Behind a small linear actuator, this part ties the lead screw to a parallel push rod and trips the home switch. Looking at x and z from the screw's axis, the screw ends in a plain 4.76 mm length, 6 mm long, with a notch in its +x side centred 2.8 mm from the end, its floor 2.4 mm wide and 1.7 mm from the axis; the push rod, 3.03 mm at its end, sits at x −21.2, z −6.2. The switch's 3 mm slot is centred on z 5.6 and open toward the screw from x −22.1 to −27.7, its housing reaching down to z −0.6. The rod pushes back with 30 N, the stroke is 20 mm, and 800 a year are required.

The rod is 22.1 mm from the screw, so 30 N puts 663 N mm on this part. A 6.35 mm thick plate of 6061-T6 carries that easily and gives both shafts enough length to stay square. It is milled from flat bar, with both seats reamed in one set-up so that they are parallel.

The screw's seat is 4.8 mm, a 0.04 mm slip fit. An M3 set screw enters from the +x edge into the notch, which fixes both angle and position. The rod's seat is 3 mm, a 0.03 mm press, with a floor at 5.3 mm that takes the thrust; a 1.5 mm hole behind it lets a drift push the rod out.

The home flag is part of the plate: 1.5 mm thick, so 0.75 mm free on each side of the slot. The lobe round the rod stays 1.6 mm below the switch.

The model, in build123d:

```python
"""Yoke. x and y here are x and z from the screw's axis; z runs rearward from the face toward the actuator."""

from build123d import *

lead_in = 0.3
nozzle_x = -21.2
rod_z = -6.2
yoke_thick = 6.35
yoke_half = 6.35
yoke_end = 8.8
flag_end, flag_thick, yoke_web = -26.6, 1.5, -20.5  # 0.75 free on each side in the home switch
yoke_lobe, yoke_knee, yoke_radius = 4, -6, 2.2
yoke_seat_d = 4.8
rod_seat = ((3, 4.8), (2.8, 5.3), (1.5, yoke_thick))  # the rod pushes on the floor; the hole behind it takes a drift
rod_seat_sink = 0.6
UP = (0, 0, 1)
DOWN = (0, 0, -1)
LEFT = (-1, 0, 0)


def half_section(*corners):
    """The sketch of a round piece about z, through (radius, z) corners."""
    with BuildSketch(Plane.XZ) as section:
        Polygon(*corners, align=None)
    return section.sketch


def hole(*steps, chamfer=0):
    """A stepped hole along +z from its mouth; each step is (diameter, depth), the widest first."""
    mouth = steps[0][0] / 2
    corners, start = [(0, 0), (mouth + chamfer, 0)] + [(mouth, chamfer)] * (chamfer > 0), None
    for d, depth in steps:
        corners += [(d / 2, start)] * (start is not None) + [(d / 2, depth)]
        start = depth
    with BuildPart() as room:
        revolve(half_section(*corners, (0, start)), Axis.Z)
    return room.part


def sink(spots, way, *steps, chamfer=0):
    """Cuts such a hole into the piece being built, at each spot."""
    room = hole(*steps, chamfer=chamfer)
    with Locations(*[Plane(spot, z_dir=way).location for spot in spots]):
        add(room, mode=Mode.SUBTRACT)


def yoke_outline():
    """The yoke seen from behind: home flag at the top left, the push rod's lobe below it."""
    lobe_left, lobe_top, lobe_bottom = nozzle_x - yoke_lobe, rod_z + yoke_lobe, rod_z - yoke_lobe
    with BuildSketch() as outline:
        Polygon((yoke_end, -yoke_half), (yoke_end, yoke_half), (flag_end, yoke_half), (flag_end, yoke_half - flag_thick),
                (yoke_web, yoke_half - flag_thick), (yoke_web, lobe_top), (lobe_left, lobe_top), (lobe_left, lobe_bottom),
                (nozzle_x + yoke_lobe, lobe_bottom), (yoke_knee, -yoke_half), align=None)
        fillet([v for v in outline.vertices() if min(abs(v.X - yoke_web), abs(v.X - yoke_knee)) < 0.01], yoke_radius)
    return outline.sketch


with BuildPart() as yoke:
    extrude(yoke_outline(), amount=yoke_thick, dir=UP)
    sink([(0, 0, 0)], UP, (yoke_seat_d, yoke_thick), chamfer=lead_in)
    sink([(0, 0, yoke_thick)], DOWN, (yoke_seat_d, yoke_thick), chamfer=lead_in)
    sink([(nozzle_x, rod_z, 0)], UP, *rod_seat, chamfer=lead_in)
    sink([(nozzle_x, rod_z, yoke_thick)], DOWN, (rod_seat[2][0], yoke_thick), chamfer=rod_seat_sink)
    sink([(yoke_end, 0, yoke_thick / 2)], LEFT, (3, yoke_end))

result = yoke.part
```
